- Standing axle for the two wheels in a caster fork. 120 a year.
- Datum: fork's middle plane x = 0, along the axle.
- One cheek at x = 101 to 121, bore 80.2. The other at x = -101 to -121, bore 65.2, with a keyway 10.05 wide whose floor is 35.8 from the axis.
- Outside the keyed cheek go an MB 12 tab washer, 1.5 thick, and a KM 12 lock nut, M60 x 2 and 11 high. The washer's tongue, 8 wide, needs a keyway through the axle's thread.
- The cheeks are welded to a crown, so their spacing varies a little and must not be forced.
- Four ball bearings of 65 bore, with spacers, fill x = 79 to -101 without gaps. Their inner rings must be clamped endways.
- Wheels are centred at x = ±45. On a ridge one of them may take the whole 54 kN.
- It is fitted from the +x side, with the wheels already in the fork.

The axle must clamp the bearings without squeezing the fork. So it is drawn against one cheek only: a shoulder at x = 79 pushes the stack onto the cheek at -101, and an M60 x 2 lock nut pulls from outside. The 79.92 journal floats in the other cheek.

With 54 kN on one wheel, the nearer cheek takes 38 kN at a lever of 66. That is 2.5 kN m, or 93 MPa in the 65 shank, which leaves 42CrMo4 a wide reserve for shocks.

A key holds the axle against the nut's torque. Its keyway, 5 deep, runs out through the thread, so the key slides in after the axle has passed the bearings.

The axle is turned from bar, and the shank is ground to 64.98 so that the rings slide on. The shoulder has a 1 mm fillet.

CAD program (CadQuery, mm):

```python
"""Caster axle. It lies along z, which is the brief's x; z = 0 on the fork's middle plane."""

import cadquery as cq

AXLE_D = 65
SLIDE, SLIP = 0.08, 0.2  # how far the journal is under its nominal size, and the key's end play
SHOULDER_R = 1
AXLE_THREAD = 60
THREAD_L = 16
RELIEF_W = 4
AXLE_KEY, KEYWAY_DEPTH, KEY_PLAY = (10, 8, 18), 5, 0.05  # DIN 6885 AB; it holds each axle in its cheek against the nut's torque
KEYWAY_W, KEYWAY_FLOOR = AXLE_KEY[0] + KEY_PLAY, AXLE_D / 2 - KEYWAY_DEPTH
KEYWAY_L = AXLE_KEY[2] - AXLE_KEY[0] / 2 + SLIP
BALL_W = 23
TWIN_SPACER = 22
TWIN_HUB = 2 * BALL_W + TWIN_SPACER
TWIN_PITCH = TWIN_HUB + TWIN_SPACER
CASTER_JOURNAL = 80  # the axle floats in one cheek and is drawn against the other, so the welded fork needs no shims
FORK_IN = TWIN_PITCH + TWIN_SPACER // 2
FORK_T = 20
FORK_OUT = FORK_IN + FORK_T


def half_section(points):
    """The sketch that is revolved for a round piece, from (diameter, z) points."""
    return cq.Workplane("XZ").polyline([(d / 2, z) for d, z in points]).close()


def threaded_end(seat, size, nut_face, way):
    """From a seat of that diameter through a relief to the tip of a lock nut's thread."""
    shoulder, tip = nut_face - way * RELIEF_W, nut_face + way * THREAD_L
    return [(seat, shoulder - way), (seat - 2, shoulder), (size - 3, shoulder), (size - 3, nut_face), (size, nut_face),
            (size, tip - 1.5 * way), (size - 3, tip), (0, tip)]


AXLE_SEAT = AXLE_D - 0.02  # g6, under a standing inner ring


def axle_keyway(nut_face):
    """It runs out through the thread, so the key slides in once the axle has passed the bearings; the tab washer's tongue follows it."""
    return (
        cq.Workplane("YZ", origin=(KEYWAY_FLOOR, 0, nut_face - THREAD_L))
        .slot2D(2 * (THREAD_L + KEYWAY_L) + KEYWAY_W, KEYWAY_W, 90)
        .extrude(KEYWAY_DEPTH)
    )


CASTER_HEAD, CASTER_SHOULDER = FORK_OUT + 12, FORK_IN - TWIN_SPACER

journal = CASTER_JOURNAL - SLIDE
axle = (
    half_section([(0, CASTER_HEAD), (journal, CASTER_HEAD), (journal, CASTER_SHOULDER), (AXLE_SEAT, CASTER_SHOULDER),
                  *threaded_end(AXLE_SEAT, AXLE_THREAD, -FORK_OUT, -1)])
    .revolve(360, (0, 0), (0, 1))
    # both ends of the journal
    .edges("%CIRCLE").edges(cq.selectors.RadiusNthSelector(-1))
    .chamfer(1.5)
    # the corner between seat and shoulder
    .edges(cq.selectors.BoxSelector((-AXLE_D / 2 - 1, -AXLE_D / 2 - 1, CASTER_SHOULDER - 1),
                                    (AXLE_D / 2 + 1, AXLE_D / 2 + 1, CASTER_SHOULDER + 1), boundingbox=True))
    .fillet(SHOULDER_R)
    .cut(axle_keyway(-FORK_OUT))
)

result = axle
```
